This part sits on a servo motor's shaft and drives a robot's last axis by an HTD belt of 3 mm pitch, 8 wide and 435 long. The driven pulley has 21 teeth, stands 186.7 mm away, and keeps the belt from running off on the side away from the motor. The shaft is 8 mm across and ends 25 mm from the motor's flange; its 3 mm key stands out 1.2 mm and lies 9 to 22 mm from the flange. The belt's middle must run at 21 mm. A mounting plate ends 4 mm from the flange, and a cover begins at 30. Torque peaks at 1.44 N m, in both directions, at up to 4,800 rpm. The space is dry and closed. Build 600 a year.

The belt's length fixes the teeth: 435 − 2 × 186.7 leaves 61.6 mm, which is half the pitch length of 41 teeth, so this pulley has 20. The peak torque pulls the belt with 1.44 / 0.00955 = 151 N.

It is turned from 6061-T6, light for a shaft that keeps reversing; the tooth grooves and keyway follow. The toothed face is 9 mm wide for the 8 mm belt. One flange, 22 mm across, stands on the motor's side, since the other pulley guards the far side.

A 19 mm hub reaches back to 7 mm from the motor's flange, 3 clear of the plate. It covers the key's full length. Less the set screw's hole, 360 N on about 10 × 1.2 mm is 30 MPa. An M4 set screw in the hub bears on the key, not on the shaft, and stops the pulley from creeping.

CAD program (CadQuery, mm):

```python
"""J6 motor pulley."""

import math
import cadquery as cq

EDGE_BREAK = 0.4  # on turned corners
KEY = 3, 1.2  # width of the shaft's square key (3 on 8, as servo shafts have) and how far it stands out
KEY_ROOM = 0.3

# An HTD 3M pulley; the belt's middle is on z = 0 and the hub points to -z.
teeth, bore, hub, hub_end = 20, 8, 19, -14
screw = 4  # set screw on the key

BELT_PITCH = 3
PULLEY_FACE, PULLEY_RIM, PULLEY_GROOVE, SET_SCREW_Z = 9, 1.5, (2, 1.25), -10

pitch_r = teeth * BELT_PITCH / math.tau
tip_r = round(pitch_r - 0.38, 2)
half, rim = PULLEY_FACE / 2, round(2 * tip_r + 4)
keyway_depth = bore / 2 + KEY[1] + KEY_ROOM

# the turned piece: hub, flange and toothed rim, with its seam between two grooves
wheel = (
    cq.Workplane("XZ")
    .polyline([
        (bore / 2, hub_end),
        (hub / 2, hub_end),
        (hub / 2, -half - PULLEY_RIM),
        (rim / 2, -half - PULLEY_RIM),
        (rim / 2, -half),
        (tip_r, -half),
        (tip_r, half),
        (bore / 2, half),
    ])
    .close()
    .revolve(360, (0, 0, 0), (0, 1, 0))
    .rotate((0, 0, 0), (0, 0, 1), 100)
)
wheel = wheel.faces("<Z or >Z").edges().chamfer(EDGE_BREAK)
wheel = wheel.edges(cq.selectors.RadiusNthSelector(-1)).chamfer(EDGE_BREAK)  # flange

keyway = (
    cq.Workplane("XY", origin=(0, 0, -3 * PULLEY_FACE))
    .box(keyway_depth, KEY[0], 4 * PULLEY_FACE, centered=(False, True, False))
)

set_screw = (
    cq.Workplane("YZ", origin=(hub / 2, 0, SET_SCREW_Z))
    .circle(screw / 2)
    .extrude(-((hub - bore) / 2 + 1))
)

# round-bottomed grooves for the HTD form
width, depth = PULLEY_GROOVE
grooves = (
    cq.Workplane("XY")
    .polarArray(tip_r - depth + width, 0, 360, teeth)
    .slot2D(2 * width, width)
    .extrude(PULLEY_FACE / 2, both=True)
)

result = wheel.cut(keyway).cut(set_screw).cut(grooves)
```
